Each front wheel of a tracked pool cleaner needs a cover that hides its axle screw, stays on when the wheel rubs along a pool wall, and comes off undamaged for service. Taking radii from the wheel's axis and heights outward from the track's inner edge, the wheel offers a round recess of radius 55.2 with its seat at height 33.5, inside a rim that ends at height 38; a bore of radius 48 leads down from it to a web between heights 21 and 23.5, with four windows centred at 45 degrees to the axes, each 48 degrees wide and reaching out to radius 47.8. Behind the web, gears turn past the windows' outer edges, up to height 17. The axle's end stands up to height 30.9 within radius 18.5. Two per machine make 120,000 a year, used in chlorinated water and sun.

The cap is moulded in ASA, because sun makes bare ABS chalk and turn brittle; a mould cut for ABS suits ASA too. The cap is a disc 109.8 mm across, with a foot round its edge that rests on the wheel's seat. Its face is at height 37.4, which is 0.6 mm below the wheel's rim, so the rim and not the cap meets the wall.

Four hooks, cut 6 mm wide at 45 degrees to the rim and so about 8.5 mm long along it, pass through the windows and catch 0.6 mm behind the web. They end at height 17.95, 0.95 mm clear of the gears. Each is 1.9 mm thick at the root and bends over about 14.5 mm, so snapping in strains it by 1.5 × 1.9 × 0.6 / 14.5² = 0.8 %, which ASA takes, as ABS would.

The catch faces lie at 45 degrees, so a straight pull lets them go; I estimate 25 N, to be tested. A 3 mm hole in the centre takes a wire hook for that pull.

Notches in the foot let two slides reach the barbs in the mould.

CAD program (CadQuery, mm):

```python
"""Front cap, moulded in ASA, which stands the sun."""

import math
import cadquery as cq

WEB_FROM = 21
FLANGE_TO = 33.5
FRONT_FLANGE_R = 58
FRONT_NECK_R = 48
CAP_FROM, CAP_TO, BARB, HOOK_WIDE = 35, 37.4, 0.6, 6


def tan(degrees):
    return math.tan(math.radians(degrees))


def turned(profile):
    """The profile (radius, height) revolved about the z axis."""
    return cq.Workplane("XZ").polyline(profile).close().revolve(360, (0, 0, 0), (0, 1, 0))


def hook_lane(neck_r, margin):
    """The strip of x in which two of a cap's hooks stand: its middle and its width."""
    return (neck_r - 1) * math.sqrt(0.5), HOOK_WIDE + 2 * margin


def cap_hooks(cap, neck_r):
    """Four hooks that snap behind a wheel's web. They catch at 45 degrees and let go at about 25 N, by estimate: the cap is drawn off by a wire hook in its centre hole."""
    r, catch = neck_r - 0.35, WEB_FROM - 0.05
    section = [
        (r - 1.9, CAP_FROM + 0.5),
        (r - 1.3, catch - 3),
        (r - 0.3, catch - 3),
        (r + 0.15 + BARB, catch - BARB - 0.4),
        (r + 0.15 + BARB, catch - BARB),
        (r, catch + 0.15),
        (r, CAP_FROM + 0.5),
    ]

    middle, wide = hook_lane(neck_r, 1.5)
    lanes = (
        cq.Workplane("XY", origin=(0, 0, CAP_FROM))
        .pushPoints([(-middle, 0), (middle, 0)])
        .rect(wide, 140)
        .extrude(-5)
    )

    middle, wide = hook_lane(neck_r, 0)
    inset = 20 * tan(1)
    block = (
        cq.Workplane("XY", origin=(middle, 35, CAP_FROM + 0.5))
        .rect(wide, 70)
        .workplane(offset=-20)
        .rect(wide - 2 * inset, 70 - 2 * inset)
        .loft(ruled=True)
    )
    hook = turned(section).intersect(block)
    pair = hook.union(hook.mirror("XZ"))

    return cap.cut(lanes).union(pair).union(pair.mirror("YZ"))


r = FRONT_FLANGE_R - 3.1
cap = turned([
    (1.5, CAP_FROM),
    (r - 2.4, CAP_FROM),
    (r - 2.2, FLANGE_TO),
    (r, FLANGE_TO),
    (r - 0.2, CAP_TO - 1.2),
    (r - 2.6, CAP_TO),
    (2.2, CAP_TO),
    (1.5, CAP_TO - 0.7),
])

result = cap_hooks(cap, FRONT_NECK_R)
```
